- Floor of a welding carriage's housing. It locates the walls and keeps out spatter.
- Datum: x from the middle, y from the base plate's inner face (outward negative), heights from the walls' lower edge.
- Walls inside: base plate y 0 to -10, right wall x 68 to 74, front wall y -171 to -177.
- A 2 mm sheet covers the left edge: inner face x -90 back to y -76.6, then slanting to (-51.5, -177). It reaches 8 mm below the walls; its three M3 screws sit 3 mm below them, square to the sheet, and meet its inner face at (-90, -25), (-84.8, -90.3) and (-57.9, -160.3).
- M3 screws from below: (-75, -5), (-30, -5), (45, -5), (71, -60), (71, -130), (-22, -174), (40, -174).
- A ram, 46 x 24 with 2.5 mm chamfers on its upright edges, slides through at (-64, -50). Its stop screw lands inside, 4.5 mm below the walls' edge.
- A 1.2 mm bulkhead stands at y -65, its lower edge level with the walls'. A groove in the top plate holds its upper edge.
- 300 a year.

The plate must square up four walls, so it is milled from 6061 rather than bent. It is 8 mm thick at the edge, with a 2 mm spigot that stands inside the walls and locates them before any screw goes in.

Inside, pockets bring the floor down to 3.5 mm. That saves mass and is also the height at which the ram's stop screw lands. Along the left the rim stays 9.5 mm wide, because the sheet's M3 threads go 7 mm deep with the tap drill running 1.25 mm further. Only beside the ram's opening is it down to 2.5 mm, and no thread lies there.

A 6 mm rib crosses the pocket at the bulkhead, with a groove 1.5 mm wide and 2 mm deep. The sheet drops in and needs no screws.

The ram's opening is 47 x 25 mm. Half a millimetre a side lets it slide freely yet keeps the gap small against spatter.

CAD program (CadQuery, mm):

```python
"""Bottom plate. x and y are the brief's; the walls' lower edge lies at z = -58, the plate's underside at z = -66."""

import math
import cadquery as cq

PITCH = {2: 0.4, 2.5: 0.45, 3: 0.5, 4: 0.7, 5: 0.8, 6: 1, 8: 1.25}  # metric coarse threads
CLEARANCE = {2: 2.4, 2.5: 2.9, 3: 3.4, 4: 4.5, 5: 5.5}
CORNER = 3.5  # inside corners that a 6 mm mill leaves
POCKET_R = 7  # the pockets' corners are 1.5 less
LEFT = -92
RIGHT = 74
BOTTOM = -66
FRONT = -177
BASE_T = 10
WALL_T = 6
SHEET_T = 2
LID_T = 8
KINK_Y, SLANT = -77, 21  # where the panel side turns in, and by how much
FLOOR_Z = BOTTOM + LID_T
SPIGOT_H = 2
FLOOR_T = 3.5
INNER_LEFT = LEFT + SHEET_T
INNER_RIGHT = RIGHT - WALL_T
LEFT_SIDE = cq.Plane(origin=(LEFT, 0, 0), xDir=(0, -1, 0), normal=(-1, 0, 0))
PANEL = cq.Plane(
    origin=(LEFT, KINK_Y, 0),
    xDir=(math.sin(math.radians(SLANT)), -math.cos(math.radians(SLANT)), 0),
    normal=(-math.cos(math.radians(SLANT)), -math.sin(math.radians(SLANT)), 0),
)
SHEET_BEND_R = 2
BULKHEAD_Y = -65
GROOVE_W = 1.5
GROOVE_DEPTH = 2
RIB_W = 6
GROOVE_Y = BULKHEAD_Y - GROOVE_W / 2, BULKHEAD_Y + GROOVE_W / 2
RIB_Y = BULKHEAD_Y - RIB_W / 2, BULKHEAD_Y + RIB_W / 2
CROSS_X = -64
RAM_W = 46
RAM_Y = (-62, -38)
SHELL_SCREW_Z, SHELL_RIM = -61, 9.5
LEFT_TO_BOTTOM, SLANT_TO_BOTTOM = [(25, SHELL_SCREW_Z)], [(u, SHELL_SCREW_Z) for u in (15, 90)]
BOTTOM_TO_BASE = [(x, -BASE_T / 2) for x in (-75, -30, 45)]
BOTTOM_TO_RIGHT = [(RIGHT - WALL_T / 2, y) for y in (-60, -130)]
BOTTOM_TO_FRONT = [(x, FRONT + WALL_T / 2) for x in (-22, 40)]


def tapped(plane, spots, m, depth, under=0):
    """Blind thread; the tap drill goes 2.5 pitches further."""
    drill = round((m - PITCH[m]) * 20 + 0.01) / 20
    return (
        cq.Workplane(plane)
        .workplane(offset=-under)
        .pushPoints(spots)
        .circle(m / 2)
        .extrude(-depth)
        .pushPoints(spots)
        .circle(drill / 2)
        .extrude(-(depth + 2.5 * PITCH[m]))
    )


def box(xs, ys, zs):
    return cq.Workplane("XY", origin=(xs[0], ys[0], zs[0])).box(
        xs[1] - xs[0], ys[1] - ys[0], zs[1] - zs[0], centered=False
    )


def prism(points, z, height):
    return cq.Workplane("XY", origin=(0, 0, z)).polyline(points).close().extrude(height)


def plan(back, left=0, right=0, front=0):
    """The housing's plan from y = back, drawn in by so much on the left and slanted side, the right and the front."""
    tan, cos = math.tan(math.radians(SLANT)), math.cos(math.radians(SLANT))
    kink = KINK_Y + left * math.tan(math.radians(SLANT / 2))
    nose = LEFT + left / cos + (KINK_Y - FRONT - front) * tan
    return [(RIGHT - right, back), (LEFT + left, back), (LEFT + left, kink), (nose, FRONT + front), (RIGHT - right, FRONT + front)]


def bent(points, z, height):
    """A plate with the sheet's bend at the kink."""
    kink = cq.selectors.NearestToPointSelector((*points[2], z + height / 2))
    return prism(points, z, height).edges(kink).fillet(SHEET_BEND_R)


# the shell comes down over its left edges
sole = bent(plan(0, SHEET_T), BOTTOM, LID_T)
# What stands inside the four walls and locates them.
spigot = bent(plan(-BASE_T, SHEET_T, WALL_T, WALL_T), FLOOR_Z, SPIGOT_H)
bottom = sole.union(spigot)

# a pocket on either side of the bulkhead's rib
pocket_inset = SHEET_T + SHELL_RIM, WALL_T + 4, WALL_T + 4
back_pocket = box(
    (LEFT + SHEET_T + SHELL_RIM, RIGHT - WALL_T - 4),
    (RIB_Y[1], -BASE_T - 4),
    (BOTTOM + FLOOR_T, BOTTOM + FLOOR_T + LID_T),
)
front_pocket = prism(plan(RIB_Y[0], *pocket_inset), BOTTOM + FLOOR_T, LID_T)
for pocket in (back_pocket, front_pocket):
    bottom = bottom.cut(pocket.edges("|Z").fillet(POCKET_R - 1.5))

groove = box((INNER_LEFT, INNER_RIGHT), GROOVE_Y, (FLOOR_Z + SPIGOT_H - GROOVE_DEPTH, FLOOR_Z + SPIGOT_H))
bottom = bottom.cut(groove)

# the ram passes here
ram = box(
    (CROSS_X - RAM_W / 2 - 0.5, CROSS_X + RAM_W / 2 + 0.5),
    (RAM_Y[0] - 0.5, RAM_Y[1] + 0.5),
    (BOTTOM, BOTTOM + LID_T + SPIGOT_H),
)
bottom = bottom.cut(ram.edges("|Z").fillet(CORNER))

screws = (
    cq.Workplane("XY", origin=(0, 0, BOTTOM))
    .pushPoints(BOTTOM_TO_BASE + BOTTOM_TO_RIGHT + BOTTOM_TO_FRONT)
    .circle(CLEARANCE[3] / 2)
    .extrude(LID_T)
)
bottom = bottom.cut(screws)
bottom = bottom.cut(tapped(LEFT_SIDE, LEFT_TO_BOTTOM, 3, 7, under=SHEET_T))
bottom = bottom.cut(tapped(PANEL, SLANT_TO_BOTTOM, 3, 7, under=SHEET_T))

result = bottom
```
